- Bearing for a lock rod that runs under the roof of a drawer trolley; one near each end of the rod, so 6,000 a year.
- Datum: the rod's axis, in the bracket's bearing plane.
- The rod is 6 mm round, zinc plated, and turns about 8° at each use of the key.
- The roof is 1 mm sheet with its underside 8.3 mm above the axis. It has two 4.3 mm holes, 16 mm apart across the rod and 11 mm from the bearing plane, on the side towards the rod's middle.
- On the other side the rod starts to bend 2 mm from the bearing plane.
- The top drawer's rim passes 18 mm below the axis.
- Force: up to 30 N, up or down.
- Threaded onto the finished rod, then fixed to a roof that is already painted.

With only 8.3 mm between axis and roof, a simple angle does the job: a pierced web for the rod and a foot under the roof. Thirty newtons is little for 1.2 mm DC01, and that thickness gives the plated rod enough edge to turn in.

The hole is 6.4 mm, so the bracket can be worked along the rod and round its bends. The web reaches 9 mm below the axis, which leaves 5.8 mm of steel under the hole and 9 mm of air above the drawer.

The foot is 22 mm long and 34 mm wide and points towards the rod's middle, away from the bend. Two 4 mm blind rivets hold it, since welding would burn the roof's paint. The web then stands close to the rod's bend and serves as an end stop.

One die stroke pierces and blanks it; bending, tumbling and zinc plating follow.

CAD program (OpenSCAD, mm):

```openscad
// Rod bracket.

$fn = 96;

ROOF_Z = 869;
SHEET = 1;
BASE_T = 1.2;
RIVET_HOLE = 4.3;
LOCK_Z = 828;
CAM_THROW = 15;
CAM_LEAD = 13;
LINK_L = 18;
LEVER_OFFSET = 9;
ROD_D = 6;
BRACKET_W = 34;
BRACKET_FOOT = 22;
BRACKET_RIVETS = 16;
PIVOTS = [for (turn = [0, 90]) CAM_THROW * [cos(CAM_LEAD + turn), sin(CAM_LEAD + turn)]];  // up and back from the lock's axis, unlocked and locked
LIFTS = [for (p = PIVOTS) p[0] + sqrt(pow(LINK_L, 2) - pow(p[1] - LEVER_OFFSET, 2))];  // the lever over that axis
ROD_Z = LOCK_Z + LIFTS[0];
SIDES = [-1, 1];

top = ROOF_Z - SHEET - ROD_Z - BASE_T / 2;
half_t = BASE_T / 2;
bend = [half_t + BASE_T, top - half_t - BASE_T];  // centre of both bend radii

function arc(centre, r, from, to, steps = $fn / 4) =
    [for (i = [0:steps]) let (a = from + (to - from) * i / steps) centre + r * [cos(a), sin(a)]];

module bracket() {
    rotate([90, 0, 90])
        linear_extrude(height = BRACKET_W, center = true)
            polygon(concat(
                [[-half_t, -1.5 * ROD_D]],
                arc(bend, 2 * BASE_T, 180, 90),
                [[BRACKET_FOOT, top + half_t], [BRACKET_FOOT, top - half_t]],
                arc(bend, BASE_T, 90, 180),
                [[half_t, -1.5 * ROD_D]]
            ));
}

module rod_hole() {
    rotate([90, 0, 0])
        cylinder(h = 2 * BASE_T, r = ROD_D / 2 + 0.2, center = true);
}

module rivet_holes() {
    for (s = SIDES)
        translate([s * BRACKET_RIVETS / 2, BRACKET_FOOT / 2, top])
            cylinder(h = 2 * BASE_T, d = RIVET_HOLE, center = true);
}

difference() {
    bracket();
    rod_hole();
    rivet_holes();
}
```
